A drone carries its battery between its legs, and schools change it many times a day. Design what the battery stands in.
- Battery: 6.55 kg, 166 mm wide, 110 mm high, 229 mm long without its handle. The handle sticks out at the rear, 45 mm above the battery's underside. It goes in from the rear by hand.
- It stands on two rubber pads, 146 × 40 × 3 mm, 71 mm ahead of and behind the centre.
- A 50 mm strap goes over the battery and under the part, at mid-length.
- Supports: four flat clamp tops below, with M3 threads at x = ±81 and y = ±52.5 and ±79.5 from the centre.
- Landings reach 3 g, so 193 N downward.
- 100 a year, used outdoors.

A shallow box with low rims keeps the battery from sliding and still lets a hand lift it in, so this is one laser-cut sheet with four rims bent up. I choose 2 mm 5052, which bends well at a 2 mm inner radius.

Inside it measures 198 × 242 mm: 16 mm of finger room on each side and 13 mm in all lengthwise. End rims are 23.5 mm high, so the handle passes above them. Side rims are 28.5 mm, to hold the strap's slots, 56 × 9 mm, with 5 mm of metal above them. The rims stop short of the corners, so the bends don't run into each other.

Eight 3.4 mm holes meet the clamps. Their screw heads lie outboard of the pads, and a button head is lower than 3 mm, so the battery never touches them. A 120 × 90 mm window between the pads saves weight where nothing rests. The rims also have a few small round holes.

The model, in build123d:

```python
"""Battery tray."""

from collections import namedtuple
from functools import cache
from build123d import *

Bore = namedtuple("Bore", "at into d depth kind", defaults=["drill"])
UP = (0, 0, 1)
SIDES = (1, -1)
M3_CLEAR = 3.4
LEAD_IN = 0.4


def four(x, y):
    return [(i * x, j * y) for i in SIDES for j in SIDES]


SHEET = 2
BEND_R = 2
LEG_Y = 66
CLAMP_PITCH = 27
TRAY_X = 101
TRAY_Y = 123
TRAY_CLAMP_X = 81
TRAY_END_HALF, TRAY_END_H, TRAY_SIDE_HALF, TRAY_SIDE_H = 90, 23.5, 106, 28.5
STRAP_SLOT, STRAP_Z, SIDE_HOLE_Y, SIDE_HOLE_D, END_HOLES = (56, 9), 19, 48, 4, [(25.5, 12), (18.5, 8)]
TRAY_SCREWS = [p for side in SIDES for p in four(TRAY_CLAMP_X, LEG_Y + side * CLAMP_PITCH / 2)]


def cut_holes(holes):
    """Takes the holes out of the part that is being built; seats get a lead-in."""
    add([Solid.make_cylinder(h.d / 2, h.depth, Plane(h.at, z_dir=h.into)) for h in holes], mode=Mode.SUBTRACT)
    for h in holes:
        ends = [Plane(h.at, z_dir=h.into), Plane(Vector(h.at) + Vector(h.into) * h.depth, z_dir=-Vector(h.into))]
        for mouth in ends[:{"bore": 1, "ream": 2}.get(h.kind, 0)]:
            add(Solid.make_cone(h.d / 2 + LEAD_IN, h.d / 2 - LEAD_IN, 2 * LEAD_IN, mouth), mode=Mode.SUBTRACT)


def flange(plane, width, height, corner=0, thickness=SHEET, radius=BEND_R):
    """A flange bent up from a sheet. The plane's origin is on the underside at the start of the bend, its x points outward and its y up."""
    outer = radius + thickness
    with BuildPart() as part:
        with BuildSketch(plane):
            with Locations((0, outer)):
                Circle(outer)
                Circle(radius, mode=Mode.SUBTRACT)
            Rectangle(outer, outer, align=Align.MIN, mode=Mode.INTERSECT)
            with Locations((radius, outer)):
                Rectangle(thickness, height - outer, align=Align.MIN)
        extrude(amount=width / 2, both=True)
        if corner:
            rim = part.edges().group_by(Axis(plane.origin, plane.y_dir))[-1]
            fillet(rim.sort_by(SortBy.LENGTH)[:2], corner)
    return part.part


def upright(origin, outward, up):
    return Plane(origin, x_dir=outward, z_dir=Vector(outward).cross(Vector(up)))


TRAY_FLAT_X, TRAY_FLAT_Y = TRAY_X - SHEET - BEND_R, TRAY_Y - SHEET - BEND_R
TRAY_WINDOW = (120, 90)
TRAY_END_HOLES = [Bore((i * x, j * TRAY_Y, z), (0, -j, 0), 2.5, SHEET) for x, z in END_HOLES for i in SIDES for j in SIDES]


@cache
def tray_floor():
    with BuildSketch() as sketch:
        Polygon((TRAY_FLAT_X, -TRAY_SIDE_HALF), (TRAY_FLAT_X, TRAY_SIDE_HALF), (TRAY_END_HALF, TRAY_FLAT_Y), (-TRAY_END_HALF, TRAY_FLAT_Y),
                (-TRAY_FLAT_X, TRAY_SIDE_HALF), (-TRAY_FLAT_X, -TRAY_SIDE_HALF), (-TRAY_END_HALF, -TRAY_FLAT_Y), (TRAY_END_HALF, -TRAY_FLAT_Y), align=None)
        RectangleRounded(*TRAY_WINDOW, 15, mode=Mode.SUBTRACT)
        with Locations(*TRAY_SCREWS):
            Circle(M3_CLEAR / 2, mode=Mode.SUBTRACT)
    return sketch.sketch


TRAY_CORNER = 4


@cache
def make_battery_tray():
    with BuildPart() as part:
        extrude(tray_floor(), amount=SHEET)
        for side in SIDES:
            add(flange(upright((side * TRAY_FLAT_X, 0, 0), (side, 0, 0), UP), 2 * TRAY_SIDE_HALF, TRAY_SIDE_H, TRAY_CORNER))
            add(flange(upright((0, side * TRAY_FLAT_Y, 0), (0, side, 0), UP), 2 * TRAY_END_HALF, TRAY_END_H, TRAY_CORNER))
        with BuildSketch(Plane.YZ):
            with Locations((0, STRAP_Z)):
                SlotOverall(*STRAP_SLOT)
            with Locations(*[(side * SIDE_HOLE_Y, STRAP_Z) for side in SIDES]):
                Circle(SIDE_HOLE_D / 2)
        extrude(amount=TRAY_X, both=True, mode=Mode.SUBTRACT)
        cut_holes(TRAY_END_HOLES)
    return part.part


result = make_battery_tray()
```
